This is the right flank of a 29 kg underwater vehicle. It ties the cross members together, guards what is inside, and forms the feet and one of two carrying handles.

Places are y aft of the vehicle's middle / z above the floor, in mm. The inner face is 185 from the centreline.

- Cross members, M5: -212.5/270, -212.5/80, 100.5/270, 100.5/104; and at z 329, y -210, -192, 200 and 218.
- Lamps, M4: y -280 and -267, at z 56 and 316.
- Upright thruster: four M3 on a 19 square about -56/185.
- Cable clips inside, M4: -15/102 and 60/102.
- Two 78 mm water jets cross at 45°, centred on -214/180 and 102/180.
- Parts to guard reach from y -319 to 319.
- Handle above y -56: 210 N, with 35 mm of finger room behind it.
- Sea water to 300 m; rough concrete.
- 30 a year.

I rout it from 20 mm HDPE sheet, which floats slightly, doesn't corrode and needs no tooling. At 640 mm long it stands just proud of the guarded parts at both ends.

Screw heads sit in 5 mm counterbores, so nothing catches on a wall, and 15 mm of plate remains under them. The clips' threads are blind from the inner face.

Each jet gets a teardrop window with a 68 mm radius, large enough for the slanted stream. Between the windows, webs 23 mm wide cross exactly where the upright thruster is screwed on, so its four screws have solid plate round them.

The hand slot is 100 x 30 mm and leaves a bar 23 mm high. With 210 N at mid-span: 210 x 100/4 / (20 x 23²/6) = 3 MPa. All outline edges are rounded by 4 mm from both faces, for hands and for scraping along walls. An arch 92 mm high leaves two feet, which stand better on uneven ground than one long edge.

The model, in build123d:

```python
"""Starboard side plate, mirrored from the port one: x runs forward from the vehicle's middle (the brief's y with its sign changed) and y up from the floor; the outer face is on top."""

import math
from functools import cache
from build123d import *

SIDES = (1, -1)
CLEAR = {2: 2.4, 2.2: 2.6, 2.9: 3.4, 3: 3.4, 4: 4.5, 4.2: 4.5, 5: 5.5, 8: 9}  # clearance holes
PITCH = {2: 0.4, 3: 0.5, 4: 0.7, 5: 0.8, 6: 1.0, 8: 1.25, 10: 1.5, 14: 1.5, 20: 1.5, 24: 1.5, 30: 1.0}
LENGTH = 640
HEIGHT = 375
MID_Y = -56  # centre of thrust, under the carrying handles
FRONT_Y = -220  # outer face of the front frame
REAR_Y = 2 * MID_Y - FRONT_Y
PLATE_T, PLATE_CORNER, PLATE_EDGE, SLOT_R = 20, 55, 4, 8
HEAD_SINK, HEAD_ROOM = 5, {3: 7, 4: 9, 5: 11}  # counterbores
NOTCH_Z, NOTCH_SLANT, NOTCHES = 352, 6, [(-198, -126), (18, 124)]
ARCH_Z, ARCH_FRONT, ARCH_REAR, ARCH_FOOT = 92, -198, 50, 75
WINDOW_Z, WINDOW_R, WINDOW_SPAN, WEB_TIP = 185, 68, 166, 24
SLOTS = [(-256, -226, 283, 348), (-256, -226, 32, 95), (-104, -4, 322, 352), (95, 190, 283, 335), (228, 290, 283, 345),
         (228, 290, 117, 253), (92, 190, 28, 92), (228, 290, 28, 92)]  # from y, to y, from z, to z
SPARE_HOLES = [(-297, 88), (-297, 138), (-297, 232), (-152, 132)]
FRAME_T = 15
UPPER_ARM_Z = 270
FRONT_ARM_Z = 80
REAR_ARM_Z = 104
CLIP_THREAD = 10.5
PLATE_CLIPS = [(-15, 102), (60, 102)]
BEAM_W, BEAM_T, BEAM_Z, BEAM_BOLT_PITCH = 36, 20, 319, 18
FRONT_BEAM_Y, REAR_BEAM_Y = -219, 227  # outer faces
PAD_PITCH = 19
PAD_HOLES = [(a * PAD_PITCH / 2, b * PAD_PITCH / 2) for a in SIDES for b in SIDES]
LAMP_Y = -296
LAMPS_Z = (316, 56)
LAMP_SCREWS_Z = (-16, -29)


def plan(points, radius=0, plane=Plane.XY):
    """A face through the points, with rounded corners."""
    with BuildSketch(plane) as face:
        with BuildLine():
            Polyline(*points, close=True)
        make_face()
        if radius:
            fillet(face.vertices(), radius)
    return face.sketch


def section(points):
    """Half the section (radius, z) of a round piece."""
    return plan(points, plane=Plane.XZ)


def drill_depth(d, depth):
    """How far the tap drill goes for a blind thread."""
    return round(depth + 2 * PITCH[d], 1)


def tapped_hole(d, depth):
    """A blind thread with the drilled hole under it, from z = 0 down."""
    core, deep = (d - PITCH[d]) / 2, drill_depth(d, depth)
    with BuildPart() as hole:
        revolve(section([(0, 2), (d / 2, 2), (d / 2, -depth), (core, -depth), (core, -deep), (0, -deep - 0.6 * core)]), Axis.Z)
    return hole.part


def facing(origin, z_dir, x_dir=None):
    return Location(Plane(origin=origin, z_dir=z_dir, x_dir=x_dir))


FRAMES_Y = (FRONT_Y + FRAME_T / 2, REAR_Y - FRAME_T / 2)
BEAMS_Y = (FRONT_BEAM_Y + BEAM_W / 2, REAR_BEAM_Y - BEAM_W / 2)
FRAME_BOLTS = [(FRAMES_Y[0], UPPER_ARM_Z), (FRAMES_Y[0], FRONT_ARM_Z), (FRAMES_Y[1], UPPER_ARM_Z), (FRAMES_Y[1], REAR_ARM_Z)]
BEAM_BOLTS = [(y + s * BEAM_BOLT_PITCH / 2, BEAM_Z + BEAM_T / 2) for y in BEAMS_Y for s in SIDES]
PLATE_SCREWS = {5: FRAME_BOLTS + BEAM_BOLTS,
                4: [(LAMP_Y - along, z) for z in LAMPS_Z for along in LAMP_SCREWS_Z],
                3: [(MID_Y + a, WINDOW_Z + b) for a, b in PAD_HOLES]}
PLATE_CLIP_PLACES = [facing((y, z, 0), (0, 0, -1), (0, 1, 0)) for y, z in PLATE_CLIPS]


def side_plate_face():
    half = LENGTH / 2
    top = [p for a, b in NOTCHES for p in ((a, HEIGHT), (a + NOTCH_SLANT, NOTCH_Z), (b - NOTCH_SLANT, NOTCH_Z), (b, HEIGHT))]
    arch = [(ARCH_FOOT, 0), (ARCH_REAR, ARCH_Z), (ARCH_FRONT, ARCH_Z), (ARCH_FRONT, 0)]
    web = math.asin(WINDOW_R / (WINDOW_SPAN - WEB_TIP))  # slope of the crossed webs
    apex = WEB_TIP * math.tan(web)
    reach = (WINDOW_R - apex) / math.tan(web)
    with BuildSketch() as face:
        add(plan([(-half, 0), (-half, HEIGHT), *top, (half, HEIGHT), (half, 0), *arch]))
        fillet([v for v in face.vertices() if abs(v.X) == half], PLATE_CORNER)
        fillet([v for v in face.vertices() if abs(v.X) < half - PLATE_CORNER - 1], SLOT_R)
        for s in SIDES:
            centre = MID_Y + s * WINDOW_SPAN
            touch = [(centre - s * WINDOW_R * math.sin(web), WINDOW_Z + up * WINDOW_R * math.cos(web)) for up in SIDES]
            with BuildSketch(mode=Mode.SUBTRACT):  # window for a thruster's jet
                with BuildLine():
                    FilletPolyline(touch[0], (MID_Y + s * WEB_TIP, WINDOW_Z), touch[1], radius=SLOT_R)
                    ThreePointArc(touch[1], (centre + s * WINDOW_R, WINDOW_Z), touch[0])
                make_face()
            add(plan([(MID_Y, WINDOW_Z + s * apex), (MID_Y + reach, WINDOW_Z + s * WINDOW_R), (MID_Y - reach, WINDOW_Z + s * WINDOW_R)], SLOT_R - 2), mode=Mode.SUBTRACT)
        for y0, y1, z0, z1 in SLOTS:
            with Locations(((y0 + y1) / 2, (z0 + z1) / 2)):
                RectangleRounded(y1 - y0, z1 - z0, SLOT_R, mode=Mode.SUBTRACT)
    return face.sketch


@cache
def make_port_side_plate():
    """x runs aft and y up; the outer face is on top."""
    with BuildPart() as plate:
        extrude(side_plate_face(), PLATE_T, dir=(0, 0, 1))
        faces = plate.faces().sort_by(Axis.Z)
        fillet(faces[0].edges() + faces[-1].edges(), PLATE_EDGE)
        for d, places in PLATE_SCREWS.items():
            with Locations(*[(y, z, PLATE_T) for y, z in places]):
                CounterBoreHole(CLEAR[d] / 2, HEAD_ROOM[d] / 2, HEAD_SINK)
        with Locations(*SPARE_HOLES):
            Hole(CLEAR[5] / 2)
        with Locations(*PLATE_CLIP_PLACES):
            add(tapped_hole(4, CLIP_THREAD), mode=Mode.SUBTRACT)
    return plate.part


with BuildPart() as plate:
    add(make_port_side_plate())
    mirror(about=Plane.YZ, mode=Mode.REPLACE)

result = plate.part
```
